The cover at the drive end of an electric motor carries the front bearing and keeps out dust and water. Datum is the frame's end face on the shaft's axis, positive outward.

The frame is aluminium, with a 175 mm bore. Four lugs, 90° apart, take M6 screws at radius 100. Coil heads start 6 mm inside the face and reach out to radius 81. The ball bearing is 62 mm across and sits from 7 to 23; its outer ring must be held both ways. A 45 mm shaft seal sits from 28.5 to 35.5. The customer's pulley may start at 38. The base is 112 mm from the axis.

Radial load on the bearing is 1.5 kN, and the cover may reach 80 °C. The rotor has only 0.3 mm of air round it, so centring matters most. We build 20,000 a year.

The bearing must keep its fit when warm. Iron grows nearly like the bearing's steel; an aluminium bore would open by about 0.037 mm more over 60 K and let the ring creep. So the shield is sand cast in iron, with walls of about 6 mm, then turned.

A spigot turned to 175 js6 centres it in the frame's H7 bore; it is drawn at 174.98 mm, with the fit's mean play. It is 4 mm long, which leaves 2 mm to the coil heads. Spigot, bearing bore and seal seat are turned in one chucking, so that the rotor runs central.

Over 60 K the aluminium frame's bore opens by about 0.12 mm more than the iron spigot, so a warm cover is held central by its screws. Four M6 tightened to 6 kN each grip with 3.6 kN at a friction of 0.15, against the load of 1.5 kN. If the cover did slip, the rotor would move by about 0.07 mm of its 0.3 mm.

The bearing stops against a floor at 23 mm. A 65 mm groove on its inner side takes a circlip, which holds the ring the other way. The seal presses in from outside through a small cone, against a step of 42 mm.

The hub ends at 36.5 mm, short of the pulley. Four lugs, 15 mm thick with 6.6 mm holes, reach a radius of 107.5 mm and so clear the base.

CAD program (build123d, mm):

```python
"""Drive shield. The code also serves the shield at the motor's other end, whose lugs carry the fan's cowl; rear = False leaves all that out."""

from functools import cache
from math import radians, tan
from build123d import *

HOLES_ALONG = 140
FIRST_HOLE = 70
MIDDLE = FIRST_HOLE + HOLES_ALONG / 2
DRAFT = 1.5
SAND_STOCK = 2.5
LEAD_IN = 0.5
TAP_DRILL = {3: 2.5, 4: 3.3, 5: 4.2, 6: 5, 8: 6.8, 10: 8.5, 25: 23.5}
CLEAR = {3: 3.4, 4: 4.5, 5: 5.5, 6: 6.6, 8: 9}
DRILL_POINT = 140
FRAME_L = 204
FRAME_R = 93
BORE_D = 175
BOLT_R = 100
LUG_W = 19
LUG_R = 106.5
COWL_THREAD = (5, 10.5, 12.5)
BAND_H, STEP_R, STEP_H, DISH_R, DISH_H = 13.5, 87, 29.5, 45, 35
RECESS_R, RECESS_H, HUB_R, HUB_H, SHIELD_LUG_L = 40, 28.5, 28, 36.5, 15
SHIELD_WALL, SPIGOT_L, SPIGOT_D, BOSS_R, BOSS_END = 6, 4, BORE_D - 0.02, 38.5, 1  # the spigot is drawn with the mean play of its transition fit, 175 H7/js6
BEARING_D = 62
BEARING_W = 16
BEARING_FLOOR = 23
RELIEF_D = 55
RELIEF_L = 2
SEAL_D, SEAL_W, SEAL_TOP = 45, 7, 35.5  # DIN 3760, 30 x 45 x 7
SEAL_STOP_D, SEAL_LEAD, HUB_STOCK = 42, (0.4, 1.5), 1.5  # the lead-in: radial, axial
BORE_CLIP = (65, 2, 2.15)  # DIN 472 for 62: groove diameter, thickness, groove width
REAR = MIDDLE + FRAME_L / 2
COWL_R = 108.5
COWL_T = 1
COWL_SEAT_R, COWL_LEAD = COWL_R - COWL_T - 0.2, (0.9, 2.5)  # the lugs under the cowl, and their lead-in: radial, axial
COWL_SCREW_X = 250
COWL_SCREW_TURNS = [turn - 4.5 for turn in (0, 90, 180, 270)]
BASE = (Align.CENTER, Align.CENTER, Align.MIN)


def slope(length, angle=DRAFT):
    return length * tan(radians(angle))


def outline(*points):
    """A face through (x, y) corners; (x, y, r) is a corner rounded to r."""
    with BuildSketch() as face:
        with BuildLine():
            Polyline([p[:2] for p in points], close=True)
        make_face()
        for x, y, r in (p for p in points if len(p) == 3):
            fillet(face.vertices().sort_by_distance((x, y, 0))[0], r)
    return face.sketch


def turned(*points):
    """A body of revolution about z, from (radius, z) corners."""
    with BuildPart() as body:
        with BuildSketch(Plane.XZ):
            add(outline(*points))
        revolve(axis=Axis.Z)
    return body.part


def block(length, width, corner, z0, z1, taper=DRAFT):
    """A rounded block that has its size at z0 and narrows toward z1."""
    with BuildPart() as body:
        with BuildSketch(Plane.XY.offset(z0)):
            RectangleRounded(length, width, corner)
        extrude(amount=z1 - z0, taper=taper)
    return body.part


def tapped(d, thread, depth):
    """The room of a blind tapped hole, from z = 0 down."""
    r = TAP_DRILL[d] / 2
    return turned((0, 0), (d / 2, 0), (d / 2, -thread), (r, -thread), (r, -depth), (0, -depth - slope(r, 90 - DRILL_POINT / 2)))


def cowl_screws(radius, start):
    """The places of the cowl's screws, with z pointing outward, on a piece that starts at x = start."""
    return [Rot(0, 0, turn) * Location((radius, 0, COWL_SCREW_X - start), (0, 90, 0)) for turn in COWL_SCREW_TURNS]


SHIELD_OUTSIDE = [(SPIGOT_D / 2 + SAND_STOCK - 0.2, -SPIGOT_L - SAND_STOCK), (SPIGOT_D / 2 + SAND_STOCK, -SAND_STOCK, 2), (FRAME_R, -SAND_STOCK),
                  (FRAME_R - 0.5, BAND_H, 2), (STEP_R, BAND_H, 2), (STEP_R - 1, STEP_H, 2.5), (DISH_R, DISH_H, 3), (RECESS_R, RECESS_H, 4),
                  (HUB_R + 1.5, RECESS_H, 3), (HUB_R, HUB_H + HUB_STOCK, 4)]
SHIELD_INSIDE = [(SEAL_STOP_D / 2 - SAND_STOCK - 0.5, HUB_H + HUB_STOCK), (SEAL_STOP_D / 2 - SAND_STOCK, BEARING_FLOOR - SAND_STOCK),
                 (BEARING_D / 2 - SAND_STOCK - 0.8, BEARING_FLOOR - SAND_STOCK, 3), (BEARING_D / 2 - SAND_STOCK, BOSS_END - SAND_STOCK),
                 (BOSS_R - 0.8, BOSS_END - SAND_STOCK), (BOSS_R, RECESS_H - SHIELD_WALL, 3), (DISH_R, RECESS_H - SHIELD_WALL, 3),
                 (DISH_R + 5, DISH_H - SHIELD_WALL - 1, 3), (STEP_R - SHIELD_WALL - 1, STEP_H - SHIELD_WALL + 1, 4), (STEP_R - SHIELD_WALL, -SPIGOT_L - SAND_STOCK)]


@cache
def shield_casting(rear):
    """A dished cover with a bearing boss inside; the rear one's lugs are wider and longer, to carry the cowl."""
    reach, extra = (COWL_SEAT_R + SAND_STOCK, 6) if rear else (LUG_R + 1, 0)
    with BuildPart() as shield:
        add(turned(*SHIELD_OUTSIDE, *SHIELD_INSIDE))
        with PolarLocations((reach + STEP_R + 3) / 2, 4), Locations((0, -extra / 2)):
            add(block(reach - STEP_R - 3, LUG_W + 1 + extra, 2, -SAND_STOCK, SHIELD_LUG_L + SAND_STOCK / 2))
    return shield.part


def shield_bore(rear):
    """The bore, as (radius, z) from the inside out. The bearing seat is ISO 15 6206, H7."""
    r = BEARING_D / 2 + (0.01 if rear else 0)
    return [(r + LEAD_IN, BOSS_END), (r, BOSS_END + LEAD_IN), (r, BEARING_FLOOR), (RELIEF_D / 2, BEARING_FLOOR), (RELIEF_D / 2, BEARING_FLOOR + RELIEF_L),
            (SEAL_STOP_D / 2, BEARING_FLOOR + RELIEF_L)]


SEAL_SEAT = [(SEAL_STOP_D / 2, SEAL_TOP - SEAL_W), (SEAL_D / 2, SEAL_TOP - SEAL_W), (SEAL_D / 2, HUB_H - SEAL_LEAD[1]), (SEAL_D / 2 + SEAL_LEAD[0], HUB_H)]
COWL_SEAT = [(COWL_SEAT_R, SHIELD_LUG_L - COWL_LEAD[1]), (COWL_SEAT_R - COWL_LEAD[0], SHIELD_LUG_L)]
rear = False

far, low = COWL_R + 10, -SPIGOT_L - 5
with BuildPart() as shield:
    add(shield_casting(rear))
    add(turned((far, 0), (SPIGOT_D / 2, 0), (SPIGOT_D / 2, LEAD_IN - SPIGOT_L), (SPIGOT_D / 2 - LEAD_IN, -SPIGOT_L), (DISH_R, -SPIGOT_L), (DISH_R, BOSS_END),
               *shield_bore(rear), *SEAL_SEAT, (DISH_R, HUB_H), (DISH_R, 2 * HUB_H), (0, 2 * HUB_H), (0, low), (far, low)), mode=Mode.SUBTRACT)
    with PolarLocations(BOLT_R + 4, 4), Locations((0, 0, SHIELD_LUG_L)):
        Box(30, 40, 3, align=BASE, mode=Mode.SUBTRACT)
    with PolarLocations(BOLT_R, 4):
        Hole(CLEAR[6] / 2)
    if rear:
        add(turned((COWL_SEAT_R, low), *COWL_SEAT, (far, SHIELD_LUG_L), (far, low)), mode=Mode.SUBTRACT)
        with Locations(cowl_screws(COWL_SEAT_R, REAR)):
            add(tapped(*COWL_THREAD), mode=Mode.SUBTRACT)
    else:
        with Locations((0, 0, BEARING_FLOOR - BEARING_W - BORE_CLIP[2])):
            Cylinder(BORE_CLIP[0] / 2, BORE_CLIP[2], align=BASE, mode=Mode.SUBTRACT)

result = shield.part
```
